- The job: take torque from a servo's second pinion to the last pinion of the train, on whose seat it is pressed.
- Datum: the shoulder of that seat. The seat is knurled, 5.02 mm across and 3 mm long.
- Driving pinion: 10 teeth, module 0.4, profile shift +0.4, 20°, 9.3 mm away, ratio 3.6:1, teeth from −0.6 to 3.0 mm.
- A fixed 4.5 mm bush on the driving pinion's axis has its lower face at 3.1 mm. The shaft can rise 0.1 mm.
- On the opposite side, 11.2 mm away, stands a shaft of 6.7 mm diameter.
- 0.40 N m at stall, reversing, in grease.
- Yearly need: 40,000.

The shaft on the far side allows a radius of 11.2 − 3.35 = 7.85 mm. Thirty-six teeth of module 0.4 with a shift of −0.15 have a tip radius of 7.54 mm, so they pass it by 0.3 mm and mesh at 9.3 mm.

At stall the teeth carry 0.40 N m / 7.3 mm = 55 N. I make the face 2.8 mm wide, which gives about 135 MPa at the root with a Lewis factor of 0.36. Brass bears that and hobs fast. The teeth pass under the edge of the bush: at 2.8 mm the gap is 0.3 mm, or 0.2 mm with the shaft risen, and a 3 mm face would then touch.

The wheel is a plain disc, so it is turned, reamed to 5 mm and hobbed without a hub. The knurl carries the torque, and a 0.2 mm lead-in on one side starts the press.

The part in CadQuery (millimetres):

```python
"""Third wheel. Drawn upside down: the face at z = 2.8, with the lead-in, goes against the seat's shoulder, and z = 0 faces the bush."""

from math import acos, cos, pi, radians, sin, tan
import cadquery as cq

FINE_LEAD_IN = 0.2
STAGES = [(0.3, 10, 51, 0.1), (0.3, 10, 52, -0.4), (0.4, 10, 36, -0.15), (0.5, 12, 32, 0)]
WHEELS = [(module, wheel, shift) for module, pinion, wheel, shift in STAGES]
BACKLASH = 0.02  # off each tooth
THIRD_FACE = 2.8
THIRD_SEAT = 5


def tip_d(gear):
    module, teeth, shift = gear
    return module * (teeth + 2 + 2 * shift)


def toothed(gear, z=0):
    """The outline of a 20 degree involute gear at height z, with a tooth on +x."""
    module, teeth, shift = gear
    pressure = radians(20)
    pitch_r = module * teeth / 2
    base_r = pitch_r * cos(pressure)
    root_r, tip_r = tip_d(gear) / 2 - 2.25 * module, tip_d(gear) / 2
    thickness = module * (pi / 2 + 2 * shift * tan(pressure)) - BACKLASH

    def flank(r, tooth, side):
        roll = acos(min(base_r / r, 1))
        angle = 2 * pi * tooth / teeth + side * (thickness / 2 / pitch_r + tan(pressure) - pressure - tan(roll) + roll)
        return r * cos(angle), r * sin(angle)

    start_r = max(root_r, base_r)
    radii = [start_r + (tip_r - start_r) * k / 4 for k in range(5)]
    outline = cq.Workplane("XY", origin=(0, 0, z)).moveTo(*flank(root_r, 0, -1))
    for tooth in range(teeth):
        if root_r < start_r:
            outline = outline.lineTo(*flank(start_r, tooth, -1))
        outline = (
            outline.spline([flank(r, tooth, -1) for r in radii[1:]], includeCurrent=True)
            .threePointArc(flank(tip_r, tooth, 0), flank(tip_r, tooth, 1))
            .spline([flank(r, tooth, 1) for r in radii[-2::-1]], includeCurrent=True)
        )
        if root_r < start_r:
            outline = outline.lineTo(*flank(root_r, tooth, 1))
        outline = outline.threePointArc(flank(root_r, tooth + 0.5, 0), flank(root_r, tooth + 1, -1))
    return outline.close()


gear = WHEELS[2]
face = THIRD_FACE
bore = THIRD_SEAT

wheel = (
    toothed(gear)
    .extrude(face)
    .faces(">Z")
    .workplane(origin=(0, 0, face))
    .hole(bore)
    .faces(">Z")
    .edges(cq.selectors.RadiusNthSelector(0))
    .chamfer(FINE_LEAD_IN)
)

result = wheel
```
